A lathe tool holder hangs on its post by this nut, which sets the tool's height and is turned by oily fingers from the front. It runs on a vertical M10 × 1 stud standing 35 mm above the holder's top. From the stud's axis, the post's flat top, on which the nut must rest, begins 6.7 mm to the rear; the holder's front face is 9 mm forward; and two 8 mm screws stand up 16.5 mm to either side and 3 mm forward. Above it come a flat-pressed washer, 15.5 mm outside and 0.2 thick, and an 8 mm lock nut, jammed at 10 N m, about 5 kN. Height travel must be at least 15 mm. The holder may be pushed down with 100 N, taken at the nut's rim. We need 5,000 a year.

The diameter has to satisfy three neighbours. At 22 mm the rim stands 2 mm past the holder's front for the fingers, clears the side screws by 1.8 mm, and, after its 0.5 mm chamfer, lays 3.8 mm of flat face over the post.

Thickness is a balance between thread and travel. 5 mm leaves 21 mm of travel under the lock nut, and 3.3 turns of full thread: the 45° chamfers are 10.6 mm wide at the faces and run 0.84 mm in before they reach the thread's 8.92 mm minor diameter. Counting half that length as solid, the jam gives 5,000 / (π × 9 × 1.65) = 107 MPa of shear, which is light for steel. Free-cutting 11SMnPb30 therefore serves, and it turns, knurls and taps quickly.

The stop face, knurl and thread are made in one chucking from bar, so the face runs square to the thread; the parted side is faced in a second. A diamond knurl 0.4 mm deep gives oily fingers a grip, and the rim chamfers keep it clear of the stop face. Black oxide finishes it.

The part in FreeCAD (millimetres):

```python
"""Thumb nut."""

import math
import FreeCAD as App
import Part
from FreeCAD import Vector

BREAK = 0.5
SINK = 0.3  # chamfer at the mouth of each thread
STUD_D = 10
THUMB_D = 22
THUMB_THICK = 5
KNURL_TEETH, KNURL_DEPTH, KNURL_HELIX = 44, 0.4, 30

ORIGIN = Vector(0, 0, 0)
AXIS = Vector(0, 0, 1)


def circles(shape, radius):
    """Circular edges of the given radius."""
    return [e for e in shape.Edges
            if isinstance(e.Curve, Part.Circle) and abs(e.Curve.Radius - radius) < 1e-6]


nut = Part.makeCylinder(THUMB_D / 2, THUMB_THICK)
nut = nut.makeChamfer(BREAK, circles(nut, THUMB_D / 2))
nut = nut.cut(Part.makeCylinder(STUD_D / 2, THUMB_THICK + 2, Vector(0, 0, -1)))
nut = nut.makeChamfer(SINK, circles(nut, STUD_D / 2))

# Diamond knurl: right-hand and left-hand V-grooves
twist = math.degrees(THUMB_THICK * math.tan(math.radians(KNURL_HELIX)) / (THUMB_D / 2))
r = THUMB_D / 2
vee = Part.makePolygon([
    Vector(r + KNURL_DEPTH, 0, 0),
    Vector(r, KNURL_DEPTH, 0),
    Vector(r - KNURL_DEPTH, 0, 0),
    Vector(r, -KNURL_DEPTH, 0),
    Vector(r + KNURL_DEPTH, 0, 0),
])
spine = Part.Wire(Part.makeLine(ORIGIN, Vector(0, 0, THUMB_THICK)))
helix = Part.makeHelix(THUMB_THICK * 360 / twist, THUMB_THICK, r)
sweep = Part.BRepOffsetAPI.MakePipeShell(spine)
sweep.setAuxiliarySpine(helix, True, 0)
sweep.add(vee)
sweep.build()
sweep.makeSolid()
right_hand = sweep.shape()
left_hand = right_hand.mirror(ORIGIN, Vector(0, 1, 0))

for groove in (right_hand, left_hand):
    nut = nut.cut([groove.rotated(ORIGIN, AXIS, i * 360 / KNURL_TEETH)
                   for i in range(KNURL_TEETH)])

result = nut.removeSplitter()
Part.show(result)
```
